- Needed: 40,000 a year, for a geared motor in a building kit.
- Job: bridges the gap between the motor's output gear and the gear train, without changing the ratio.
- Datum: its own axis; z = 0 at the middle of the output gear.
- Output gear: 22 teeth, module 0.8, axis 19.2 mm away, 5.8 mm wide.
- Driving pinion: 11 teeth, module 0.8, axis 14.8 mm away, almost opposite (175° round), at least as wide.
- Both of these gears: pressure angle 20°, profile shift +0.3 module.
- A larger wheel on the pinion's axis passes underneath; its top is at z = -3.3.
- Fixed steel pin, 2 mm in diameter; thrust faces 4.2 mm across at z = ±3.1.
- Load: 0.4 N m at the output gear when stalled; about 140 rpm in use, greased.

Both centre distances give 26 teeth: 48 - 22 and 37 - 11. They leave no room for the mates' profile shift of +0.3, so this gear takes -0.3. I take the full 5.8 mm of the output gear's width, which leaves 0.4 mm above the wheel below.

At stall each mesh carries 0.4 / 0.0088 = 45 N. If one tooth takes it all at its tip, 1.6 mm above a root 1.17 mm thick, sharp root corners would give 6 x 45 x 1.6 / (5.8 x 1.17²) = 54 MPa. That is close to acetal's yield at about 65 MPa, and the notch would carry it past. So I round these corners to a radius of 0.3 mm, which clears the tips of both mates. The weakest section is then 1.2 mm thick and 1.4 mm below the load: 6 x 45 x 1.4 / (5.8 x 1.2²) = 45 MPa, which acetal stands for a short time. At the surface of the rounding it is about 1.3 times that, 59 MPa: still below the yield, and only at stall. Because the meshes lie nearly opposite, their forces add to about 91 N on the pin. The bore is drafted from both ends, so the pin bears on little more than its middle 2 mm: up to 91 / (2 x 2) = 23 MPa. Acetal stands that at stall, when nothing turns, and it runs greased on steel at this low speed, so I leave out a bush.

A solid disc this thick would sink and warp in the mould. Ring pockets from both sides leave a 2 mm web, with the rim and a 7.2 mm hub at full width. The two faces are alike, so the gear can't be fitted upside down.

The model, in CadQuery:

```python
"""Idler gear."""

import math
import cadquery as cq

DRAFT = 0.6
OUTPUT_TEETH, IDLER_TEETH = 22, 26
THIRD_TEETH, SECOND_TEETH, FIRST_TEETH, MOTOR_TEETH = (29, 11), (44, 13), (57, 16), 15  # wheel, pinion
TRAIN = [(0.8, OUTPUT_TEETH, IDLER_TEETH, 5), (0.8, IDLER_TEETH, THIRD_TEETH[1], 10), (0.8, THIRD_TEETH[0], SECOND_TEETH[1], 25),
         (0.6, SECOND_TEETH[0], FIRST_TEETH[1], 55), (0.5, FIRST_TEETH[0], MOTOR_TEETH, -10)]
GEAR_SPANS = [(-2.9, 2.9), (-7.2, 2.9), (-7.2, 6.4), (-3, 9.8)]  # idler, third, second and first gear along their pins
GEAR_BORE = 2.2
SHIFT = 0.3
GEAR_HUB = 7.2  # wide enough for the gates to lie outside the thrust faces of the shells' bosses
ROOT_ROUNDING = 0.3  # radius at the foot of each tooth; it clears the tips of both mates


def polar(radius, degrees):
    return (radius * math.cos(math.radians(degrees)), radius * math.sin(math.radians(degrees)))


def lean(height):
    """How far a drafted wall moves over that height."""
    return height * math.tan(math.radians(DRAFT))


def turned(profile):
    """A solid of revolution about z, from (radius, z) corners."""
    return cq.Workplane("XZ").polyline(profile).close().revolve(360, (0, 0, 0), (0, 1, 0))


PRESSURE = math.radians(20)


def teeth(module, count, shift=0.0, addendum=1.0, dedendum=1.2, backlash=0.09):
    """An involute outline with a tooth on +x; backlash is taken off each tooth, in modules."""
    pitch = module * count / 2
    base, tip, root = pitch * math.cos(PRESSURE), pitch + module * (addendum + shift), pitch - module * (dedendum - shift)
    involute = lambda angle: math.tan(angle) - angle
    at_pitch = (math.pi / 2 + 2 * shift * math.tan(PRESSURE) - backlash) / count
    half = lambda r: math.degrees(at_pitch + involute(PRESSURE) - involute(math.acos(min(base / r, 1))))
    start = max(base, root)
    radii = [start, start + 0.4 * (tip - start), tip]
    outline = cq.Workplane("XY").moveTo(*polar(start, -half(start)))
    for k in range(count):
        middle, next_one = k * 360 / count, (k + 1) * 360 / count
        rising, falling = ([polar(r, middle + side * half(r)) for r in radii] for side in (-1, 1))
        outline = (
            outline.threePointArc(rising[1], rising[2])
            .lineTo(*falling[2])
            .threePointArc(falling[1], falling[0])
        )
        if start - root > 0.05:
            outline = outline.lineTo(*polar(root, middle + half(start))).lineTo(*polar(root, next_one - half(start)))
        if k < count - 1:
            outline = outline.lineTo(*polar(start, next_one - half(start)))
    return outline.close()


def ring_pocket(inner, outer, mouth, floor):
    """A drafted ring-shaped pocket that cores a wheel out."""
    step = lean(abs(mouth - floor)) * 2
    return turned([(inner, mouth), (outer, mouth), (outer - step, floor), (inner + step, floor)])


def gear_bore(low, high):
    """Narrowest in the middle, where the mould's two core pins meet."""
    middle = (low + high) / 2
    return turned([(0, low), (GEAR_BORE / 2 + lean(middle - low), low), (GEAR_BORE / 2, middle - 1), (GEAR_BORE / 2, middle + 1), (GEAR_BORE / 2 + lean(high - middle), high), (0, high)])


def make_idler_gear():
    low, high = GEAR_SPANS[0]
    root = TRAIN[0][0] * (IDLER_TEETH / 2 - 1.2 - SHIFT)
    gear = (
        teeth(TRAIN[0][0], IDLER_TEETH, -SHIFT)
        .extrude(high - low)
        .edges("|Z")
        .filter(lambda e: math.hypot(e.Center().x, e.Center().y) < root + 0.1)
        .fillet(ROOT_ROUNDING)
        .translate((0, 0, low))
    )
    for side in (-1, 1):
        gear = gear.cut(ring_pocket(GEAR_HUB / 2, 7.6, side * 3, side * 1))
    return gear.cut(gear_bore(low, high))


result = make_idler_gear()
```
